- Holds a knee-angle sensor still on the end of the knee axle, reaching to it from the shank's frame.
- Datum: knee axis; x forward, z up, depth outward from the frame's side face.
- Frame: two M3 threads at x ±12.5, z -50.
- Sensor: 13 x 13 x 4 mm, rotor 8 mm, on the axis with its outer face at depth 20.5; 2 mm cable leaving downward.
- A lid covers the sensor, held by one M2.5 screw at x 0, z 15, in a heat-set insert 4 mm long that takes a 3.5 mm hole.
- The thigh's side plate swings 0 to 120 deg between depths 1.1 and 14. Below the axis, x -17 to 8 under z -28, widening in a straight line to x 16 at z -47 and below, always stays free of it.
- A cable strap shares the M3 screws, its underside at depth 7.5; leads up to 3 mm thick run under it.
- Load: the sensor's friction and light knocks.
- Needed: 5 a year.

The sensor sits outside a plate that swings, so the holder has to reach round it. A foot 2.5 mm thick lies on the frame, a post rises through the corner that the plate never enters, and an arm runs back up to the axis. In one piece that is awkward to mill but simple to sinter from PA12.

The arm is 5.5 mm thick: a 4 mm pocket for the sensor and a 1.5 mm floor to glue it to. Its inner face is at depth 15, 1 mm clear of the plate. The pocket is 13.2 mm square, and a 9 mm hole in its floor clears the rotor. A groove leads the cable down.

Two posts 5 mm high on the foot carry the strap at its height, so the M3 screws clamp strap and holder together without crushing the leads.

The model, in build123d:

```python
"""Potentiometer holder. Reaches from the frame round the thigh's side plate, and holds the knee's potentiometer on the axle's end, glued onto the floor of its pocket.
The origin is on the knee axis in the middle of the shank: the frame's side face lies at y -25, and depth runs from there toward -y."""

from build123d import *

CLEAR = {2.5: 2.9, 3: 3.4, 5: 5.5, 6: 6.6}
FRAME_Y = 25
STRAP_SCREWS = [(-12.5, -50), (12.5, -50)]
POT, POT_ROTOR = (13, 4), 8
HOLDER_Y, HOLDER_R, HOLDER_SCREW, HOLDER_ARCH = (-45.5, -40), 14, (0, 15), (-2, -20, 9)
HOLDER_FOOT = [(-17, -30, 2), (8, -30, 2), (16, -47), (16, -68, 2), (-17, -68, 2)]
FOOT_Y = -27.5
STRAP_Y = (-35, -32.5)
Y = Vector(0, 1, 0)
STANDING = (Align.CENTER, Align.CENTER, Align.MIN)
CUT = Mode.SUBTRACT


def rectangle(a0, a1, b0, b1, r=0):
    return [(a, b, r) if r else (a, b) for a, b in ((a0, b0), (a1, b0), (a1, b1), (a0, b1))]


def outline(plane, corners, circles=(), blends=(), inset=0):
    """A sketch of a polygon and circles (a, b, r), with its corners and the blends (a, b, r) rounded."""
    with BuildSketch(plane) as sketch:
        if corners:
            Polygon(*[c[:2] for c in corners], align=None)
        for a, b, r in circles:
            with Locations((a, b)):
                Circle(r)
        for a, b, r in [*(c for c in corners if len(c) > 2), *blends]:
            fillet(sketch.vertices().sort_by_distance((a, b, 0))[0], r)
        if inset:
            offset(amount=-inset)
    return sketch.sketch


def across(corners, y0, y1, mode=Mode.ADD, **more):
    """Extrudes a side view (x, z) from y0 to y1."""
    extrude(outline(Plane.XZ.offset(-y0), corners, **more), abs(y1 - y0), dir=Y * (y1 - y0), mode=mode)


def post(at, way, d, length, mode=Mode.ADD):
    with Locations(Plane(at, z_dir=way)):
        Cylinder(d / 2, length, align=STANDING, mode=mode)


def bore(at, way, d, depth, mouth=0):
    """A hole from a face inward; mouth is the diameter of its 90 degree countersink or lead-in."""
    post(at, way, d, depth, CUT)
    if mouth:
        with Locations(Plane(at, z_dir=way)):
            Cone(mouth / 2, d / 2, (mouth - d) / 2, align=STANDING, mode=CUT)


HOLDER_ARM = [(-15, -38, 2), (-9, -38, 2), (-9, -22, 3), (8, -22, 2), (HOLDER_R, 0), (4, 19, 3), (-4, 19, 3), (-HOLDER_R, 0)]

with BuildPart() as part:
    across(HOLDER_FOOT, -FRAME_Y, FOOT_Y)
    across(rectangle(-15, -9, -38, -30, 2), FOOT_Y, HOLDER_Y[1])
    across(HOLDER_ARM, *HOLDER_Y, circles=[(0, 0, HOLDER_R + 0.5)])
    half = POT[0] / 2 + 0.1
    across(rectangle(-half, half, -half, half), HOLDER_Y[0], HOLDER_Y[0] + POT[1], CUT)
    across(rectangle(2, 5, -23, 0), HOLDER_Y[0], HOLDER_Y[0] + 2.6, CUT)
    for x, z, d in ((0, 0, POT_ROTOR + 1), HOLDER_ARCH, (*HOLDER_SCREW, 3.5)):
        bore((x, HOLDER_Y[0], z), Y, d, HOLDER_Y[1] - HOLDER_Y[0])
    for x, z in STRAP_SCREWS:
        post((x, FOOT_Y, z), -Y, 6.6, FOOT_Y - STRAP_Y[1])
        bore((x, -FRAME_Y, z), -Y, CLEAR[3], -FRAME_Y - STRAP_Y[1])

result = part.part
```
